One half of a toy helicopter's gearbox. x runs along the gear shaft from the box's end, y toward the motor, z up from the seam; all in mm.

- Other shell: x 0 to 36, y −7 to a bowed back (8.8, 13 at x 17, 8.6). A band takes its belly out to y −7.8 from x 5.5 to 27.5, and a bead to −8.2 from there to 28.5. Sockets 1.6 wide, 2.5 deep at (2.4, −4.6), (2.4, 7.2), (33.6, −4.6), (33.6, 7). Its 1.6 pin at (29, 14) spans z 1.8 to 3.
- Shaft: 1.0, at y 0. Its end stops lie at x 1.3 and 34.7 and want 0.2 of play each.
- Motor: 6 x 14, x 14 to 28, y 5.72, held by the other shell, whose clips rise to z 2.8 at x 18.2 to 23.6.
- Gear wheels: 9.3 across, on the shaft at x 9 to 10 and on the motor's axis at x 10.9 to 11.9.
- Carrying plug: 1.8 in x, 5 in y, 3.6 long, at (2.8, 2.6), shoulder at z 6.8. The 10 g helicopter hangs on it.
- Body key: 5.2 x 1.4 at (16.8, −4.6), down to z 4.2.
- Two 0.8 leads leave upward near (31, 3).

Stay below z 9. 200,000 yearly, no screws.

The shell has to close over a loose shaft and a clipped motor in one push, so every feature points along z, for an ABS injection moulding without slides. The ear's root is cut flush with the back wall's inner face. Run on to y 9.6, it would stand up to 1.3 mm inside the wall, and at x 26.2 to 28 there would be a hollow above it that the core couldn't draw out of.

Walls are 1.1 mm, which puts the inner end faces 0.2 mm from the shaft's stops. Half-round notches, 1.1 mm across, are the shaft's bearings. A rib at x 14.6 keeps the shaft from bowing; its notch is 1.4 mm wide, so that a warped shell can't bind the shaft.

Two saddles at x 16.2 and 25.8 close over the motor. Behind it a rib stops 0.3 mm from the seam and presses on the leads, so a tug doesn't reach the motor. They leave by a 2.2 mm hole.

The plug's socket is a thick block tied to the wall, as the whole helicopter hangs on it. Four corner posts carry 2.2 mm pegs with crush ribs, and an ear takes the outside pin. A through slot admits the body's key.

The part in build123d (millimetres):

```python
"""Upper shell. It has the socket for the plug that carries the helicopter."""

import functools
import math
from build123d import *

WALL = 1.2
RIB = 1.0
DRAFT = 1
CRUSH = 0.2  # over its crush ribs a shell's short peg is so much larger than its socket
CRUSH_R = 0.3
CORE_PLAY = 0.1  # between its ribs each is so much smaller than its socket
PEG_D = 1.6  # the sockets that pin two shells together
PEG_L = 2.2
PEG_POST_D = 2.6
LEAD_IN = 0.3
CASE_WALL = 1.1
CASE_L = 36
CASE_BELLY = -7
CASE_BACK = [(0, 8.8), (17, 13), (CASE_L, 8.6)]
CASE_HALF = 6.8
CASE_R = 5
CASE_END_R = 0.7
BAND = (5.5, 27.5, 5.4)  # raised band: from, to, up to this y
BAND_RISE = 0.8
BEAD_L = 1
BEAD_RISE = 0.4
CASE_PEGS = [(2.4, -4.6), (2.4, 7.2), (33.6, -4.6), (33.6, 7)]
EAR = (29, 14)
EAR_D = 5.6
EAR_Z = (1.8, 4.2)
EAR_ROOT = 4.4
EAR_PEG_L = 1.2
WIRE_HOLE = (30.8, 2.8)
WIRE_HOLE_D = 2.2
WIRE_NOTCH_Y = 3.2
WIRE_NOTCH_D = 1.8
SIDE_SLOT = (16.8, -4.6)  # takes the key of a helicopter half
SIDE_SLOT_SIZE = (5.4, 1.6)
LINK_SLOT = (2.8, 2.6)
PLUG_W = 5  # the carrying plug
PLUG_T = 1.8
PLUG_L = 3.6
SADDLES = (16.2, 25.8)
SADDLE_Z = 1.9  # the saddles end so far short of the seam
MOTOR_FLOAT = 0.2
LEAD_GRIP = 0.6  # the gap in which the shells' rear stops squeeze the leads
STEADY = (14.6, -0.3, 2.8)  # the rib that keeps the shaft from bowing: x, y, width
STEADY_PLAY = 0.4  # wider than the two bearings, so that a warped shell can't bind the shaft
CASE_ROOT = CASE_HALF + 2  # ribs and posts are drawn from outside the wall
MOTOR_D = 6
MOTOR_L = 14
MOTOR_FACE_X = 14
GEAR_MODULE = 0.25
WHEEL_TEETH = 36
PINION_TEETH = 10
SHAFT_D = 1
SHAFT_PLAY = 0.1
MESH_BIAS = 0.03  # the axes stand so much closer, as the teeth push the shaft away in its play: the contact ratio is 1.27 to 1.4
MOTOR_Y = GEAR_MODULE * (WHEEL_TEETH + PINION_TEETH) / 2 - MESH_BIAS
SLOPE = math.tan(math.radians(DRAFT))
ON_BASE = (Align.CENTER, Align.CENTER, Align.MIN)


def drafted_box(x, y, length, width, root, tip):
    """A rib or block of that size at its tip, which thickens toward its root."""
    more = SLOPE * abs(tip - root)
    with BuildPart(mode=Mode.PRIVATE) as block:
        for z, grow in ((root, more), (tip, 0)):
            with BuildSketch(Plane.XY.offset(z)), Locations((x, y)):
                Rectangle(length + 1.2 * grow, width + 1.2 * grow)
        loft(ruled=True)
    return block.part


def drafted_boss(x, y, d, root, tip, slope=SLOPE):
    """A round boss of that diameter at its tip, which thickens toward its root."""
    way = 1 if tip > root else -1
    return Solid.make_cone(d / 2 + slope * abs(tip - root), d / 2, abs(tip - root), Plane((x, y, root), z_dir=(0, 0, way)))


def peg(x, y, d, root, tip, crush=CRUSH, slope=SLOPE):
    """A peg for a socket of that diameter: a drafted core with three straight crush ribs and a lead-in."""
    with BuildPart(mode=Mode.PRIVATE) as pin:
        add(drafted_boss(x, y, d - CORE_PLAY - 2 * slope * abs(tip - root), root, tip, slope))
        with Locations((x, y, (root + tip) / 2)):
            with PolarLocations((d + crush) / 2 - CRUSH_R, 3, 90):
                Cylinder(CRUSH_R, abs(tip - root))
        with BuildPart(mode=Mode.INTERSECT) as blunt:
            with Locations((x, y, (root + tip) / 2)):
                Cylinder(d / 2 + CRUSH, abs(tip - root))
            chamfer(blunt.edges().group_by(Axis.Z)[-1 if tip > root else 0], LEAD_IN + CRUSH)
    return pin.part


def case_band(start, end, rise, inset):
    """The raised band round the gearbox's belly side, from x = start to end."""
    low, high = CASE_BELLY - rise + inset, CASE_HALF + rise - inset
    with BuildPart(mode=Mode.PRIVATE) as band:
        with BuildSketch(Plane.YZ.offset(start)) as section:
            Polygon((low, 0), (BAND[2] - inset, 0), (BAND[2] - inset - SLOPE * high, high), (low + SLOPE * high, high), align=None)
            fillet(section.vertices().group_by(Axis.Y)[-1].sort_by(Axis.X)[0], CASE_R + rise - inset)
        extrude(amount=end - start, dir=(1, 0, 0))
        split(bisect_by=Plane((start, 0, 0), z_dir=(1, 0, -SLOPE)))
        split(bisect_by=Plane((end, 0, 0), z_dir=(-1, 0, -SLOPE)))
    return band.part


@functools.cache
def case_hull(inset=0.0):
    """Half the gearbox as a solid above the seam; a wall's inset gives its room, and a negative one the room that it needs."""
    front, rear = (inset, CASE_BACK[0][1] - 0.75 * inset), (CASE_L - inset, CASE_BACK[2][1] - 0.75 * inset)
    with BuildPart(mode=Mode.PRIVATE) as hull:
        with BuildSketch():
            with BuildLine():
                Polyline(front, (front[0], CASE_BELLY + inset), (rear[0], CASE_BELLY + inset), rear)
                ThreePointArc(rear, (CASE_BACK[1][0], CASE_BACK[1][1] - inset), front)
            make_face()
        extrude(amount=CASE_HALF - inset, dir=(0, 0, 1), taper=DRAFT)
        fillet(hull.edges().group_by(Axis.Z)[-1].filter_by(lambda e: e.length > CASE_L / 1.5), CASE_R - inset)
        if inset <= 0:
            fillet([e for f in (hull.faces().sort_by(Axis.X)[k] for k in (0, -1)) for e in f.edges() if e.center().Z > 0.1], CASE_END_R)
        add(case_band(BAND[0] + inset, BAND[1] - inset, BAND_RISE, inset))
        if inset <= 0:
            add(case_band(BAND[1] - 0.2 + inset, BAND[1] + BEAD_L - inset, BAND_RISE + BEAD_RISE, inset))
    return hull.part


def corner_posts(d):
    """The four posts that pin the shells together, each joined fully to its corner."""
    posts = []
    for x, y in CASE_PEGS:
        posts.append(drafted_boss(x, y, d, CASE_ROOT, 0))
        posts.append(drafted_box(x + math.copysign(1.2, x - CASE_L / 2), y + math.copysign(1.2, y), 2.4, 2.4, CASE_ROOT, 0))
    return posts


def case_shell(fittings):
    """What both shells share, above the seam: the wall with those fittings inside it, the ear, the notches and the holes."""
    with BuildPart(mode=Mode.PRIVATE) as room:
        add(case_hull(CASE_WALL))
        add(drafted_box(SIDE_SLOT[0], SIDE_SLOT[1] - WALL / 2, SIDE_SLOT_SIZE[0] + 2 * WALL, SIDE_SLOT_SIZE[1] + 3 * WALL, CASE_ROOT, 0), mode=Mode.SUBTRACT)
        add(drafted_box(*STEADY[:2], RIB, STEADY[2], CASE_ROOT, 0), mode=Mode.SUBTRACT)
        for x in SADDLES:
            add(drafted_box(x, MOTOR_Y, RIB, MOTOR_D - 1, CASE_ROOT, SADDLE_Z), mode=Mode.SUBTRACT)
        add(drafted_box(MOTOR_FACE_X + MOTOR_L + (RIB + MOTOR_FLOAT) / 2, MOTOR_Y, RIB, MOTOR_D - 1, CASE_ROOT, LEAD_GRIP / 2), mode=Mode.SUBTRACT)
        for fitting in fittings:
            add(fitting, mode=Mode.SUBTRACT)
    with BuildPart(mode=Mode.PRIVATE) as shell:
        add(case_hull())
        with Locations((EAR[0], CASE_BACK[2][1], 0)):  # the wall is open under the ear, for its steel
            Box(EAR_D, EAR_D, EAR_Z[0], align=(Align.CENTER, Align.MIN, Align.MIN), mode=Mode.SUBTRACT)
        with BuildPart() as ear:
            with BuildSketch(Plane.XY.offset(EAR_Z[0])):
                with Locations(EAR):
                    Circle(EAR_D / 2)
                    Rectangle(EAR_D, EAR_ROOT, align=(Align.CENTER, Align.MAX))
            extrude(amount=EAR_Z[1] - EAR_Z[0])
            fillet(ear.edges().group_by(Axis.Z)[-1].sort_by(Axis.Y)[1:], 0.8)
        add(room.part, mode=Mode.SUBTRACT)  # after the ear, so that its root ends flush with the wall and the core can draw
        with BuildSketch(Plane.YZ.offset(-1)):
            Circle((SHAFT_D + SHAFT_PLAY) / 2)
        extrude(amount=CASE_L + 2, mode=Mode.SUBTRACT)
        with BuildSketch(Plane.YZ.offset(STEADY[0])):
            Circle((SHAFT_D + STEADY_PLAY) / 2)
        extrude(amount=RIB, both=True, mode=Mode.SUBTRACT)
        with BuildSketch(Plane.YZ.offset(CASE_L - CASE_WALL - 0.3)), Locations((WIRE_NOTCH_Y, 0)):
            Circle(WIRE_NOTCH_D / 2)
        extrude(amount=2, mode=Mode.SUBTRACT)
        with BuildSketch(Plane.YZ.offset(MOTOR_FACE_X)), Locations((MOTOR_Y, 0)):
            Circle(MOTOR_D / 2)
        extrude(amount=MOTOR_L, mode=Mode.SUBTRACT)
        add(drafted_box(*SIDE_SLOT, *SIDE_SLOT_SIZE, CASE_ROOT, -1), mode=Mode.SUBTRACT)
        with Locations((*WIRE_HOLE, CASE_HALF)):
            Hole(WIRE_HOLE_D / 2, 2)
    return shell.part


socket_z = CASE_HALF - PLUG_L - 0.2
fittings = corner_posts(PEG_POST_D + 0.2)
fittings.append(drafted_box(LINK_SLOT[0] - 0.5, LINK_SLOT[1], PLUG_T + 2 * RIB + 1, PLUG_W + 2 * RIB, CASE_ROOT, socket_z))
with BuildPart() as shell:
    add(case_shell(fittings))
    for x, y in CASE_PEGS:
        add(peg(x, y, PEG_D, 0, -PEG_L))
    with Locations((*LINK_SLOT, socket_z)):
        Box(PLUG_T, PLUG_W, CASE_HALF, align=ON_BASE, mode=Mode.SUBTRACT)
    with Locations((*EAR, EAR_Z[0])):
        Cylinder(PEG_D / 2, EAR_PEG_L + 0.2, align=ON_BASE, mode=Mode.SUBTRACT)

result = shell.part
```
